Please design the right-hand side wall that closes a 345 long linear axis above its body. Three a machine makes 900 a year. Measure across from the centre line, up from the body's underside and along from the far end. The body's top is 20.5 up and reaches from 17 to 27 across, with M3 threads at 23 across and 43, 118, 218 and 318 along. End blocks offer a flat at 16.95 across, with M2.5 threads 34 up, at 9 and 336 along. The carriage inside reaches 16 across up to 43, then narrows to 11.5; above 47.6 it spreads out over you again. A steel sealing strip 33 wide lies 47 up and closes the carriage's slot. Self-adhesive magnetic tape, 3 x 1, holds each edge down. The wall must come off sideways with the carriage in place. Switch brackets will share the M3 screws.

One constant section does every job here, so it is a 6063-T6 extrusion, sawn and drilled. It is 344.5 mm long, which leaves 0.25 mm at each end.

A foot 1.5 mm thick lies on the body out to 27 across and takes the M3 screws from above, where a switch bracket can go under the heads. The wall is 2 mm thick from 17 to 19 across, 1 mm clear of the carriage. That is enough to sink the M2.5 heads at both ends.

At the top a lip 3 mm thick turns inward to 12.5 across. It clears the carriage by 1 mm below and at the side, and the strip overlaps it by 4 mm. A groove 3.4 wide and 1.2 deep in the lip keeps the tape just below the surface, so the strip rests on metal and not on the magnet. Nothing hooks under the body, so the cover draws straight out sideways.

The model, in FreeCAD:

```python
"""Long right cover."""

import math

import FreeCAD as App
import Part
from FreeCAD import Vector

UP = Vector(0, 0, 1)
CLEARANCE = {2.5: 2.9, 3: 3.4, 4: 4.5, 5: 5.5, 6: 6.6, 8: 9.0}
SUNK_HEAD = {2.5: (5.6, 1.5), 8: (17.92, 5)}  # ISO 10642: across, key
LONG_STROKE = 200
END_ROOM = 72.5  # from the body's end to the middle of the carriage on its buffer, which can give 5 before anything else meets
LONG = LONG_STROKE + 2 * END_ROOM
BODY_W, BODY_H = 54, 22
CHANNEL_W = 34
LEDGE_X, LEDGE_FIRST, LEDGE_LAST, LEDGE_PITCH = 23, 43, 27, 100
COVER_X, COVER_TOP, LEDGE_T, LEDGE_LINE = 19, 47, 1.5, (21.4, 0.3)  # a cover stands on its ledge, and draws out sideways
BODY_TOP = BODY_H - LEDGE_T
BEAD_X, BEAD_R, LIP_T = 20, 1.5, 3
SLOT_W = 25
COVER_SCREW_Y, COVER_SCREW_Z, COVER_PLAY = 9, 34, 0.25
TAPE_W, TAPE_T, TAPE_X, TAPE_PLAY = 3, 1, 15.2, 0.2


def pair(size, middle=0):
    return middle - size, middle + size


def passing(at, out, m, depth):
    return [Part.makeCylinder(CLEARANCE[m] / 2, depth, p, -out) for p in at]


def countersunk(at, out, m, depth):
    d, across = CLEARANCE[m], SUNK_HEAD[m][0]
    sinks = [Part.makeCone(across / 2, d / 2, (across - d) / 2, p, -out) for p in at]
    return passing(at, out, m, depth) + sinks


def ledge_ys(length):
    return [LEDGE_FIRST, *range(int(length) - LEDGE_LAST, LEDGE_FIRST, -LEDGE_PITCH)]


def cover_holes(length, side):
    """In the ledge, and at both ends of the wall."""
    ledge = [Vector(side * LEDGE_X, y, BODY_H) for y in ledge_ys(length)]
    wall = [Vector(side * COVER_X, y, COVER_SCREW_Z) for y in (COVER_SCREW_Y, length - COVER_SCREW_Y)]
    return (passing(ledge, UP, 3, LEDGE_T)
            + countersunk(wall, Vector(side, 0, 0), 2.5, COVER_X - CHANNEL_W / 2))


def outline(corners, y):
    """A face across the module at y, through corners (x, z), or (x, z, radius) where they are rounded."""
    points = [Vector(c[0], y, c[1]) for c in corners]
    ends, arcs = [], []
    for i, corner in enumerate(corners):
        p = points[i]
        if len(corner) == 2:
            ends.append((p, p))
            arcs.append(None)
            continue
        r = corner[2]
        back = (points[i - 1] - p).normalize()
        ahead = (points[(i + 1) % len(points)] - p).normalize()
        half = back.getAngle(ahead) / 2
        reach = r / math.tan(half)
        start, end = p + back * reach, p + ahead * reach
        middle = p + (back + ahead).normalize() * (r / math.sin(half) - r)
        ends.append((start, end))
        arcs.append(Part.Arc(start, middle, end).toShape())

    edges = []
    for i, arc in enumerate(arcs):
        edges.append(Part.LineSegment(ends[i - 1][1], ends[i][0]).toShape())
        if arc:
            edges.append(arc)
    return Part.Face(Part.Wire(edges))


TAPE_Z = COVER_TOP - TAPE_T - TAPE_PLAY


def cover_section(side):
    wall, lip, groove, (line, nick) = CHANNEL_W / 2, COVER_TOP - LIP_T, pair(TAPE_W / 2 + TAPE_PLAY, TAPE_X), LEDGE_LINE
    corners = [(wall, BODY_TOP), (BODY_W / 2, BODY_TOP), (BODY_W / 2, BODY_H, 0.8), (line + nick, BODY_H), (line, BODY_H - nick), (line - nick, BODY_H),
               (COVER_X, BODY_H, 0.4), (COVER_X, lip - 1), (BEAD_X, lip), (BEAD_X, COVER_TOP, BEAD_R),
               (groove[1], COVER_TOP), (groove[1], TAPE_Z), (groove[0], TAPE_Z), (groove[0], COVER_TOP),
               (SLOT_W / 2, COVER_TOP, 0.4), (SLOT_W / 2, lip, 0.4), (wall, lip, 0.8)]
    return outline([(side * x, *rest) for x, *rest in corners], COVER_PLAY)


length = LONG
side = 1

cover = cover_section(side).extrude(Vector(0, length - 2 * COVER_PLAY, 0))
cover = cover.cut(cover_holes(length, side))

result = cover
Part.show(result)
```
